A sprayer drone stands on four tubular legs. This part joins the top of one leg to the underside of the body plate; 2,000 a year.

Datum: where the leg's axis meets the plate's underside.
- The leg is an 18 mm tube, leaning 21.5° outward going down. It ends 8 mm short of the datum, measured along its axis, and has a 3.2 mm cross hole 36 mm from the datum, parallel to the plate and square to the lean.
- The plate has four 4.5 mm holes, at ±11 mm in the direction of lean and ±18 mm across it.
- A body shell's floor passes 7 mm below the plate. Screw heads must fit above it. A rubber boot grips the part just below, round about 25 mm; a 2.4 mm slit in it, 39 mm long across the lean, leaves room for ribs.

Loads: 190 N push on landing with up to 17 N m of bending, and 130 N pull in flight. Legs must be replaceable. Wet, with fertiliser.

The lean makes this awkward to machine but easy to mould, so it is PA6-GF30, drawn along the leg's axis and parted at the slanted flange.

The leg goes 38 mm deep into the socket and stops on a ledge, which takes the landing push. An M3 cross bolt 36 mm down takes the pull and lets a broken leg be changed. Moulded bores taper, and a tapered fit would let the leg rock, so the seat is moulded small and bored straight to 18.04 mm.

Round the ledge the body is about 25 mm across. With the 18 mm bore that gives some 1,190 mm³, and 17 N m makes 14 MPa. Two ribs, 2.5 mm thick under the flange and 2 mm at their lower ends, run from the barrel out under the flange, across the lean.

The flange measures 34 x 48 mm and is 3.5 mm thick. With a 2.2 mm button head beneath it, it stays inside the 7 mm. Its holes match the plate's and are drilled in a jig.

The flange works harder than the barrel. On landing it tips about its outer edge, 28 mm from the two inner screws, while the push holds it down 17 mm from that edge: (17,000 - 190 x 17) / 28 / 2 makes 246 N on each screw. Taken by a strip twice as wide as its lever, that is 3 x 246 / 3.5², or 60 MPa. Wet PA6-GF30 breaks at some 100 MPa, and a sharp corner between flange and barrel can double the stress, to 120 MPa. So a 2 mm fillet runs round the barrel and along the ribs' sides under the flange. At over half the flange's thickness it keeps the rise to some 1.3 times, or 78 MPa; the screw heads stand over 3 mm from the barrel and clear it. The ribs' outer ends are too shallow for a fillet, so they run out to 0.2 mm from the flange's edge, where the corner has next to nothing to carry.

The part in FreeCAD (millimetres):

```python
"""Leg socket."""

import FreeCAD as App
import Part
from FreeCAD import Vector
from math import cos, radians, sin, tan

SIDES = (1, -1)
CORNERS = [(1, 1), (-1, 1), (-1, -1), (1, -1)]


def lean(height, angle):
    return height * tan(radians(angle))


SPLAY = 21.5
LEG_D = 18
LEG_SEAT, SOCKET_L, SOCKET_BOLT, SOCKET_FLANGE, SOCKET_BORE = 8, 46, 36, 3.5, LEG_D + 0.04  # the socket is moulded small and bored straight
SOCKET_SCREWS = [(11 * s, 18 * t) for s, t in CORNERS]
SOCKET_FILLET = 2  # under the flange, round the barrel and along the ribs


def outline(points):
    """A closed wire through points (x, y), or (x, y, radius) at a rounded corner."""
    corners = []
    for i, (x, y, *rounded) in enumerate(points):
        corner = Vector(x, y, 0)
        if not rounded:
            corners.append([corner])
            continue
        radius = rounded[0]
        before, after = points[i - 1], points[(i + 1) % len(points)]
        back = (Vector(before[0], before[1], 0) - corner).normalize()
        ahead = (Vector(after[0], after[1], 0) - corner).normalize()
        half = back.getAngle(ahead) / 2
        inward = (back + ahead).normalize()
        reach = radius / tan(half)
        corners.append([corner + back * reach, corner + inward * (radius / sin(half) - radius), corner + ahead * reach])
    edges = []
    for i, corner in enumerate(corners):
        edges.append(Part.LineSegment(corners[i - 1][-1], corner[0]).toShape())
        if len(corner) == 3:
            edges.append(Part.Arc(*corner).toShape())
    return Part.Wire(edges)


def panel(x0, x1, y0, y1, radius):
    """A rectangle between two x and two y, with rounded corners."""
    return outline([(x0, y0, radius), (x1, y0, radius), (x1, y1, radius), (x0, y1, radius)])


def on_seat(shape):
    """Tilt a shape drawn on the XY plane onto the seat plane."""
    return shape.rotated(Vector(0, 0, 0), Vector(0, 1, 0), SPLAY)


def rib(side):
    """A rib from the barrel towards side on y, with a fillet along both flanks. Its head is sunk in the flange, and it ends just inside the flange's edge."""
    under = lambda x, depth: (x, -depth / cos(radians(SPLAY)) - lean(x, SPLAY))
    low = SOCKET_FLANGE - 0.05
    section = [under(-5, 1.5), under(5, 1.5), under(5, low), (*under(1.23, low), SOCKET_FILLET), (0.95, -27), (-0.95, -27), (*under(-1.23, low), SOCKET_FILLET), under(-5, low)]
    length = [Vector(-6, side * y, z) for y, z in ((11, 3), (23.7, 3), (23.5, -6), (21, -8), (11.6, -26), (11, -26))]
    across = Part.Face(outline(section)).rotated(Vector(0, 0, 0), Vector(1, 0, 0), 90)
    across = across.translated(Vector(0, -24, 0)).extrude(Vector(0, 48, 0))
    along = Part.Face(Part.makePolygon(length + length[:1])).extrude(Vector(12, 0, 0))
    return across.common(along)


def socket_moulding():
    """The origin is the datum. The leg runs down -z, so the flange is tilted here by the lean."""
    # the barrel ends halfway up the flange
    barrel = Part.makeCone(12, 13, SOCKET_L + 10, Vector(0, 0, -SOCKET_L))
    barrel = barrel.cut(on_seat(Part.makeBox(80, 80, 40, Vector(-40, -40, -SOCKET_FLANGE / 2))))

    top = panel(-17, 17, -24, 24, 6)
    bottom = panel(-16.8, 16.8, -23.8, 23.8, 5.8).translated(Vector(lean(SOCKET_FLANGE, SPLAY), 0, -SOCKET_FLANGE))
    flange = Part.makeLoft([on_seat(top), on_seat(bottom)], True, True)
    body = barrel.fuse(flange)

    # where the barrel meets the flange
    meeting = [e for e in body.Edges if not isinstance(e.Curve, Part.Line) and abs(e.CenterOfMass.y) < 12 and e.BoundBox.ZLength > 1]
    body = body.makeFillet(SOCKET_FILLET, meeting)

    body = body.multiFuse([rib(s) for s in SIDES])
    mouth = Part.makeCone(SOCKET_BORE / 2 + 0.5, SOCKET_BORE / 2 - 0.1, 0.6, Vector(0, 0, -SOCKET_L))
    core = Part.makeCone(7, 7.5, LEG_SEAT + 10, Vector(0, 0, -LEG_SEAT))
    return body.cut(mouth).cut(core)


bore = Part.makeCylinder(SOCKET_BORE / 2, SOCKET_L - LEG_SEAT, Vector(0, 0, -SOCKET_L))
drills = [on_seat(Part.makeCylinder(4.5 / 2, 4.5, Vector(x, y, 0), Vector(0, 0, -1))) for x, y in SOCKET_SCREWS]
drills.append(Part.makeCylinder(3.2 / 2, 27, Vector(0, 13, -SOCKET_BOLT), Vector(0, -1, 0)))

result = socket_moulding().cut(bore).cut(drills)
Part.show(result)
```
